Eight a year, four to a robot: springs that hold a floating bumper out against its stops and let it give way in a collision.

Each spring bridges a gap between two upright parallel faces, 104 mm and 153 mm from a common point, so 49 mm apart at rest. The inner face is fixed and has an M3 thread 12 mm to one side of the spring's centre line. The outer one is the bumper's, with an M3 thread 12 mm to the other side, at the same height. The base plate is 11 mm above the threads.

The bumper moves up to 25 mm. Depending on where the spring sits and where the push comes from, that closes the gap by up to 25 mm, opens it by up to 12.5 mm or shifts the faces sideways by up to 25 mm. At rest each spring should press outward with only about 1 N, so that a light touch moves the bumper. The bumper's weight rests on other parts. Indoor use, and no lubrication.

A coil spring would take the push but would need a guide, and a guide would block the sideways movement. A thin strip folded to and fro gives way in both directions, so this is 0.3 mm phosphor bronze, 16 mm high, cut flat and folded. The strip must be spring-hard CuSn8, which yields near 700 MPa: with the gap closed by 25 mm the folds see about 570 MPa, and softer bronze would stay bent and no longer hold the bumper out.

Four rounded folds reach about 19 mm to either side of the centre line, which puts about 160 mm of strip into a 49 mm gap. That length makes it soft. It is folded about 4 mm longer than the gap, each fold standing 3° wider, and closes to its fitted shape with roughly 1 N.

Each end has a flat foot, 18 mm long, with a 3.4 mm hole at 12 mm. The feet point to opposite sides to meet the two threads. The shape is the same turned over, so one part serves left and right. The folds have a 1 mm inner radius, over three times the thickness, to spare the strip when it is bent. The strip must be cut lengthwise along the rolling direction, so that the folds run across the grain: folded along it, bronze this hard can crack even at that radius. Its upper edge stays 3 mm under the base plate.

CAD program (CadQuery, mm):

```python
"""Bumper spring. Free, each fold stands wider by 3 degrees, and the leaf is about 4 longer than it sits: it presses with roughly 1 N."""

import cadquery as cq

CLEAR = {2: 2.4, 3: 3.4, 4: 4.5, 5: 5.5, 6: 6.6, 10: 11}  # ISO 273 medium
BUMPER_R = 153
SPRING_ROOT = 104
SPRING_T = 0.3
SPRING_H = 16
SPRING_SCREW = 12
SPRING_FOLDS = 4
SPRING_FOLD = 22
Z = cq.Vector(0, 0, 1)


def bent(points, t, radius, height):
    """A strip that lies left of a line through points, with that inner bend radius."""
    line = [cq.Vector(x, y, 0) for x, y in points]
    ways = [(b - a).normalized() for a, b in zip(line, line[1:])]
    pairs = list(zip(ways[:1] + ways, ways + ways[-1:]))
    other = [p + Z.cross(a + b) * (t / (1 + a.dot(b))) for p, (a, b) in zip(line, pairs)]
    strip = (
        cq.Workplane("XY")
        .polyline([(p.x, p.y) for p in line + other[::-1]])
        .close()
        .extrude(height / 2, both=True)
    )
    inner, outer = [], []
    for p, q, (a, b) in list(zip(line, other, pairs))[1:-1]:
        left = a.cross(b).z > 0
        inner.append(q if left else p)
        outer.append(p if left else q)
    for corners, r in ((inner, radius), (outer, radius + t)):
        edges = [strip.edges(cq.selectors.NearestToPointSelector(c.toTuple())).val() for c in corners]
        strip = strip.newObject(edges).fillet(r)
    return strip


root, tip, end = SPRING_ROOT, BUMPER_R - SPRING_T, SPRING_SCREW + 6
folds = [(root + (k + 0.5) * (tip - root) / SPRING_FOLDS, -SPRING_FOLD * (-1) ** k) for k in range(SPRING_FOLDS)]
spring = bent([(root, end), (root, 0), *folds, (tip, 0), (tip, -end)], SPRING_T, 1, SPRING_H)
for x, y in ((root, SPRING_SCREW), (tip, -SPRING_SCREW)):
    spring = spring.cut(cq.Workplane("YZ", origin=(x, y, 0)).circle(CLEAR[3] / 2).extrude(SPRING_T))

result = spring
```
